Inside an oil-filled 36 kV capacitor, twelve flat elements stand in a row. This conductor joins an end element to a 6 mm copper or steel pin that hangs from the lid. The lid flexes with temperature and with forces on its bushing, so the pin moves and must not pull on the element.

Origin: the pin's axis, at the level of the elements' foil ends.

- Element: 25 mm thick, 134 mm wide, centred at y = -53 mm; join it at its foil ends.
- Pin: joined at a height of 22 mm. The copper pin has a loose brass collar, 16 mm in diameter and 3 mm thick, which is soldered to it under this part. The steel pin has a shoulder 14 mm in diameter, which lies on top of this part.
- Discharge resistor: 25 mm wide, lies on this part at 22 mm height from y = 10 mm on.
- A pressboard edge stands 5 mm high at y = -40 mm.
- Straps 0.5 mm thick lie on the foil ends beyond it. They differ from this part by up to 12 kV, or 57 kV at impulse.
- Pressboard walls stand at x = ±41 mm.

It carries 1.63 A, and 690 A for 0.1 s. Two per can, 240 a year.

The tab must conduct and yet give way when the lid moves, so I make it a foil: ETP copper 0.3 mm thick, laser cut, folded and tinned for soldering. A width of 70 mm still gives 21 mm² and leaves 6 mm to the pressboard on each side. A shorted capacitor's 690 A is then 33 A/mm² for 0.1 s, which hardly warms it.

The section is a Z. A foot 16 mm long is soldered to the element's foil ends. The riser stands at y = -45 mm, just before the pressboard edge, and lifts the foil to 22 mm. From there it runs level to the pin, with about 21 mm of oil between it and the straps below.

The hole is 6.1 mm, a close fit on the pin for solder. The edge of so thin a foil would hold little, so it is soldered to the face of the collar or shoulder too. The foil goes on to y = 20 mm, so the resistor's end has 10 mm to lie on.

CAD program (build123d, mm):

```python
"""Pack tab. A foil from the pack's end element up to the rod at y = 0, thin enough to follow the bushing as the lid flexes."""

import math
from build123d import *

UP = (0, 0, 1)
POLE = 90  # bushing and can stud, each way from the lid's middle
ELEMENTS = 12
ELEMENT_T = 25
SEPARATOR_T = 1
ELEMENT_PITCH = ELEMENT_T + SEPARATOR_T
TAB_T = 0.3
TAB_W = 70
TAB_FOOT = 16
TAB_RISE = 22
TAB_END = 20
ROD_SOCKET_D = 6.1


def facing(spot, way):
    """A place at spot whose z points along way."""
    return Plane(origin=spot, z_dir=way).location


def outline(corners, plane=Plane.XY):
    """A face through corners (u, v) or (u, v, radius)."""
    points, turns = [Vector(c[0], c[1]) for c in corners], []
    for i, (corner, p) in enumerate(zip(corners, points)):
        if len(corner) < 3:
            turns.append((p, p, p))
            continue
        a, b = (points[i - 1] - p).normalized(), (points[(i + 1) % len(points)] - p).normalized()
        half, r = math.acos(a.dot(b)) / 2, corner[2]
        turns.append((p + a * (r / math.tan(half)), p + (a + b).normalized() * (r / math.sin(half) - r), p + b * (r / math.tan(half))))
    with BuildSketch(plane) as sketch:
        with BuildLine():
            for i, (start, middle, end) in enumerate(turns):
                if (turns[i - 1][2] - start).length > 1e-6:
                    Line(turns[i - 1][2], start)
                if start != end:
                    ThreePointArc(start, middle, end)
        make_face()
    return sketch.sketch


def folded(path, t, plane, radius=None):
    """The section of sheet t thick along a middle line; bends have an inside radius of t unless another is given."""
    points, inside, left, right = [Vector(*p) for p in path], radius or t, [], []
    ways = [(b - a).normalized() for a, b in zip(points, points[1:])]
    for i, p in enumerate(points):
        a, b = ways[max(i - 1, 0)], ways[min(i, len(ways) - 1)]
        out, turn = Vector(-a.Y - b.Y, a.X + b.X) * (t / 2 / (1 + a.dot(b))), a.cross(b).Z
        for side, q, sign in ((left, p + out, 1), (right, p - out, -1)):
            side.append((q.X, q.Y, inside + t * (turn * sign < 0)) if 0 < i < len(ways) else (q.X, q.Y))
    return outline(left + right[::-1], plane)


def holes(d, spots, way=UP, reach=8):
    """Holes along way, reaching to both sides of each spot."""
    with Locations(*[facing(spot, way) for spot in spots]):
        Cylinder(d / 2, 2 * reach, mode=Mode.SUBTRACT)


m, heel = TAB_T / 2, POLE - (ELEMENTS - 1) * ELEMENT_PITCH / 2 + TAB_FOOT / 2
with BuildPart() as part:
    extrude(folded([(heel - TAB_FOOT, m), (heel, m), (heel, TAB_RISE - m), (TAB_END, TAB_RISE - m)], TAB_T, Plane.YZ), TAB_W / 2, both=True)
    holes(ROD_SOCKET_D, [(0, 0, TAB_RISE)])

result = part.part
```
